A vibrating trough stands on four coil springs, two under each of two cross members. Design the cross member. Heights are from the floor, x from the trough's middle.

1. It fits between side walls whose inner faces are at x = ±265.
2. Above it lies the trough's floor. Its underside slopes from z 272 at x = -265 to z 286 at x = +265.
3. The springs stand upright at x = ±184. Their upper seats, 78 mm across, need a level face at z 243.
4. An M10 rod hangs through each spring from a hexagon nut with a 12.4 mm collar, 17 mm across flats and 8 mm high, which sits on the part above that face.
5. Each spring pushes up with 375 N at rest and up to 700 N as the loaded machine runs through resonance.
6. Wet workshop; 120 needed a year.

The springs want a level face and the floor above slopes by 1.5 degrees, so the beam has to take up the difference. I fold a channel, open at the top, from 3 mm S235. Its web is level at z 243, and its two legs are cut to the floor's slope, 29 mm high at one end and 43 mm at the other.

The web is 100 mm wide. The bends take 6 mm at each edge, which leaves 88 mm flat for the 78 mm seats. A 12.5 mm hole at each spring centres the nut's collar, and the nut has room inside the channel.

With 700 N at 81 mm from each wall the moment is 57 N m. At the spring near the low end the section modulus is about 1,570 mm³, so the stress is 36 N/mm² even without help from the floor. Laser cutting gives the tapered legs at no extra step.

The model, in CadQuery:

```python
"""Spring beam. A level channel whose legs follow the pan, which is the trough's floor."""

import math
import cadquery as cq


def cos(degrees):
    return math.cos(math.radians(degrees))


def tan(degrees):
    return math.tan(math.radians(degrees))


SIDES = (-1, 1)
SHEET, BEND = 3, 3  # sheet of the trough, and its inner bend radius
BASE_SHEET, BASE_BEND = 4, 4
WELD_NUT_HOLE = {8: 10.5, 10: 12.5}
BOX_X = 268
INNER_X = BOX_X - SHEET
WAIST_LOW = 325
PAN_Z, PAN_FALL = 272, 1.5  # underside at x = -SPOUT_KNEE_X, and its fall toward that side in degrees
SPOUT_KNEE_X = 270
BASE_X = 272
BASE_TOP = 105
SPRING_FITTED = 130
SPRING_INSET = 80
PAD_THICK = 6
SPRING_X = BASE_X - BASE_SHEET - BASE_BEND - SPRING_INSET
SPRING_PLATE_Z = BASE_TOP - BASE_SHEET
SPRING_LOW = SPRING_PLATE_Z + PAD_THICK
SPRING_TOP = SPRING_LOW + SPRING_FITTED
BEAM_Z = SPRING_TOP + PAD_THICK
BEAM_WIDTH = 100


def pan_z(x, depth=0):
    """Height of the pan, depth above its underside."""
    return PAN_Z + (x + SPOUT_KNEE_X) * tan(PAN_FALL) + depth / cos(PAN_FALL)


half = BEAM_WIDTH / 2

inside = (
    cq.Workplane("XY", origin=(0, 0, BEAM_Z + SHEET))
    .box(2 * INNER_X, BEAM_WIDTH - 2 * SHEET, WAIST_LOW - BEAM_Z, centered=(True, True, False))
    .edges("|X and <Z")
    .fillet(BEND)
)

beam = (
    cq.Workplane("XZ")
    .polyline([
        (-INNER_X, BEAM_Z),
        (INNER_X, BEAM_Z),
        (INNER_X, pan_z(INNER_X)),
        (-INNER_X, pan_z(-INNER_X)),
    ])
    .close()
    .extrude(half, both=True)
    .edges("|X and <Z")
    .fillet(BEND + SHEET)
    .cut(inside)
    .faces("<Z")
    .workplane(origin=(0, 0, BEAM_Z))
    .pushPoints([(side * SPRING_X, 0) for side in SIDES])
    .hole(WELD_NUT_HOLE[10])
)

result = beam
```
